Every idler and roller of a tracked robot turns on a fixed axle, and this is the hub between the two. It carries two ball bearings, 40 × 80 × 23 mm, and at each end a cassette seal, 50 × 80 × 10 mm. Measured from the hub's middle, the bearings' outer faces lie at 102 mm each way. Two wheel discs are welded on, with 100.2 mm bores and their mid-planes 68.5 to 71 mm from the middle. The frame plates stand 240 mm apart. The worst load is 63 kN across the axle, when a stone drives an idler to its stop. The wheels run in mud and water and are greased once, for life. Each robot has 14, so 420 a year.

Bearings and seals share an 80 mm outside diameter, so one seat at each end takes both. It is 35 mm deep: 23 for the bearing, 10 for the seal and 2 between them. Behind it the bore drops to 70 mm, which leaves a 5 mm shoulder for the bearing and a chamber for grease.

The hub is turned from S355, which welds well to the discs. It is 100 mm outside and 228 long, 6 mm clear of each frame plate. Each disc stands only about 20 mm inboard of its bearing, so 31.5 kN bends the 15 mm wall there by some 0.6 kN m, about 8 MPa.

Welding would pull the seats out of round. They are therefore bored after the discs are on, to 79.98 mm for a light press fit.

The model, in build123d:

```python
"""Wheel hub."""

import math
from build123d import *

SEAT_TIGHT = 0.02
HUB_D = 100
HUB_BORE = 70
HUB_L = 228
BEARING_OD = 80
WHEEL_BEARING_W = 23  # ISO 15, 4208
WHEEL_RECESS = 12
WHEEL_BEARING_END = HUB_L / 2 - WHEEL_RECESS


def sin(a):
    return math.sin(math.radians(a))


def tan(a):
    return math.tan(math.radians(a))


def outline(points):
    """A face through corners (x, y) or rounded corners (x, y, radius)."""
    marks = []
    for k, p in enumerate(points):
        before, here, after = (Vector(*q[:2]) for q in (points[k - 1], p, points[(k + 1) % len(points)]))
        if len(p) == 2:
            marks.append([here])
            continue
        u, v = (before - here).normalized(), (after - here).normalized()
        half = u.get_angle(v) / 2
        marks.append([here + u * (p[2] / tan(half)), here + (u + v).normalized() * (p[2] / sin(half) - p[2]), here + v * (p[2] / tan(half))])
    edges = []
    for mark, following in zip(marks, marks[1:] + marks[:1]):
        edges += [Edge.make_three_point_arc(*mark)] if len(mark) == 3 else []
        edges += [Edge.make_line(mark[-1], following[0])] if (mark[-1] - following[0]).length > 1e-6 else []
    face = Face(Wire(edges))
    return face if face.normal_at().Z > 0 else -face


def turned(profile):
    """A solid of revolution about z from its half section (r, z)."""
    with BuildPart() as part:
        with BuildSketch(Plane.XZ):
            add(outline(profile))
        revolve(axis=Axis.Z)
    return part.part


# For two bearings 4208 and their seals; it is packed with grease for life
end, floor, seat = HUB_L / 2, WHEEL_BEARING_END - WHEEL_BEARING_W, (BEARING_OD - SEAT_TIGHT) / 2
half = [(HUB_D / 2, end - 1), (HUB_D / 2 - 1, end), (seat + 1, end), (seat, end - 1), (seat, floor), (HUB_BORE / 2, floor)]

result = turned(half + [(r, -z) for r, z in half[::-1]])
```
